- Two of these make the rollers of a hand-cranked fruit crusher turn in opposite directions at equal speed.
- Shafts: parallel, 51 mm apart, hexagonal, 14 mm across flats.
- Room along each shaft: 20.2 mm, between a retaining clip and a loose sleeve.
- Room round each shaft: 33 mm radius, below a sloping hopper wall.
- Torque: 9 N m in steady hand cranking, 30 N m in an occasional dead stop, either way round.
- Splashed with fruit juice, hosed, seldom greased; it must not rust or bind when wet.
- 20,000 a year, all identical.

Equal speed on 51 mm centres suits 17 teeth of module 3. A dead stop puts 30/0.0255 = 1,180 N on a tooth, so I want coarse teeth and nearly all the width, 20 mm. A 25 degree pressure angle thickens the roots and keeps 17 teeth clear of undercutting. Root fillets are 1.2 mm.

Glass-filled nylon, PA6-GF30, doesn't rust and comes out of the mould finished. It swells when wet, so the teeth have backlash. To keep the walls even, a slot is cored under each tooth from both faces, leaving a 3 mm web in the middle and spokes between hub and rim.

The hexagon bore has 0.2 mm of play, and round reliefs in its corners, where a sharp notch would start a crack. The flanks have half a degree of draft; turning one gear over makes the tapers match.

The model, in FreeCAD:

```python
"""Gear."""

from math import acos, asin, cos, degrees, radians, sin, sqrt, tan

import FreeCAD as App
import Part
from FreeCAD import Vector

DRAFT = 1
FILLET = 1
RUNNING_PLAY = 0.2
MODULE, TEETH, GEAR_W = 3, 17, 20
PRESSURE_ANGLE, BACKLASH = 25, 0.1  # the draft adds 0.4 of backlash
GEAR_CORE_L, GEAR_CORE_W, GEAR_CORE_PCD, GEAR_WEB = 7.5, 2.5, 31.5, 3
GEAR_RELIEF_D = 2  # takes the notch out of each corner of the bore
CENTRES = MODULE * TEETH
HEX = 14
HEX_BORE = HEX + RUNNING_PLAY
Z_AXIS = Vector(0, 0, 1)


def polar(r, angle):
    return Vector(r * cos(radians(angle)), r * sin(radians(angle)), 0)


def mirrored(arcs):
    """Reflects a run of arcs in the X axis, keeping it anticlockwise."""
    return [[Vector(p.x, -p.y, 0) for p in reversed(arc)] for arc in reversed(arcs)]


def ring(arcs, count, z):
    """Repeats three-point arcs about the Z axis and joins them with straight lines."""
    turns = [App.Rotation(Z_AXIS, 360 / count * i) for i in range(count)]
    arcs = [[turn.multVec(p) + Vector(0, 0, z) for p in arc] for turn in turns for arc in arcs]
    edges = []
    for arc, following in zip(arcs, arcs[1:] + arcs[:1]):
        edges.append(Part.Arc(*arc).toShape())
        if not arc[2].isEqual(following[0], 1e-6):
            edges.append(Part.makeLine(arc[2], following[0]))
    return Part.Wire(edges)


def hex_hole(relief_d, outset, z):
    """Keys the gear to the shaft's hexagon."""
    corner = polar(HEX_BORE / 2 / cos(radians(30)), 0)
    relief_r, fillet_r = relief_d / 2, FILLET / 2
    angle = 120 - degrees(asin(fillet_r / (relief_r + fillet_r)))
    centre = corner + polar(relief_r + fillet_r, angle)
    relief_r, fillet_r = relief_r + outset, fillet_r - outset
    relief_end = corner + polar(relief_r, angle)
    fillet = [
        relief_end,
        centre + polar(fillet_r, (angle + 180 + 210) / 2),
        centre + polar(fillet_r, 210),
    ]
    relief = [corner + polar(relief_r, -angle), corner + polar(relief_r, 0), relief_end]
    return ring(mirrored([fillet]) + [relief, fillet], 6, z)


pitch_r = CENTRES / 2
base_r, tip_r, root_r = pitch_r * cos(radians(PRESSURE_ANGLE)), pitch_r + MODULE, pitch_r - 1.25 * MODULE


def involute(r):
    return degrees(tan(acos(base_r / r)) - acos(base_r / r))


half = 90 / TEETH - degrees(BACKLASH / 4 / pitch_r) + involute(pitch_r)
flank = [polar(r, half - involute(r)) for r in (base_r, (base_r + tip_r) / 2, tip_r)]
flank_circle = Part.Circle(*flank)


def rim(inset, z):
    """Outlines the teeth, with every side moved into the metal by the inset."""
    # the flank runs from the tip to the radial line below the base circle
    centre, r = flank_circle.Center, flank_circle.Radius - inset
    x = flank[2].x - inset
    tip = Vector(x, centre.y + sqrt(r**2 - (x - centre.x) ** 2), 0)
    along, across = centre.dot(polar(1, half)), centre.dot(polar(1, half + 90))
    base = polar(along + sqrt(r**2 - (across + inset) ** 2), half) + polar(-inset, half + 90)
    middle = centre + (tip + base - centre * 2).normalize() * r

    # the root fillet keeps its centre, so its radius grows with the inset
    fillet_r = 0.4 * MODULE
    angle = half + degrees(asin(fillet_r / (root_r + fillet_r)))
    centre = polar(root_r + fillet_r, angle)
    fillet_r += inset
    root_end = polar(root_r - inset, angle)
    fillet = [
        centre + polar(fillet_r, half - 90),
        centre + polar(fillet_r, (half - 90 + angle - 180) / 2),
        root_end,
    ]
    root = [
        root_end,
        polar(root_r - inset, 180 / TEETH),
        polar(root_r - inset, 360 / TEETH - angle),
    ]
    side = [[tip, middle, base], fillet]
    return ring(mirrored(side) + side + [root], TEETH, z)


gear = Part.makeLoft([rim(0, 0), rim(GEAR_W * tan(radians(DRAFT / 2)), GEAR_W)], True, True)


def slot(inset, z):
    x, r = (GEAR_CORE_L - GEAR_CORE_W) / 2, GEAR_CORE_W / 2 - inset
    return ring([[Vector(x, -r, 0), Vector(x + r, 0, 0), Vector(x, r, 0)]], 2, z)


# cored under each tooth from both faces; the spokes between tie the hub to the rim
core_h = (GEAR_W - GEAR_WEB) / 2
core = Part.makeLoft([slot(0, 0), slot(core_h * tan(radians(DRAFT)), core_h)], True, True)
bore = Part.makeLoft(
    [
        hex_hole(GEAR_RELIEF_D, 0, GEAR_W / 2),
        hex_hole(GEAR_RELIEF_D, GEAR_W / 2 * tan(radians(DRAFT / 2)), GEAR_W),
    ],
    True,
    True,
)
mid_plane = Vector(0, 0, GEAR_W / 2), Z_AXIS
for tool in (core, core.mirror(*mid_plane)):
    tool.translate(Vector(GEAR_CORE_PCD / 2, 0, 0))
    for i in range(TEETH):
        gear = gear.cut(tool.rotated(Vector(0, 0, 0), Z_AXIS, 360 / TEETH * i))
gear = gear.cut(bore).cut(bore.mirror(*mid_plane))

result = gear
Part.show(result)
```
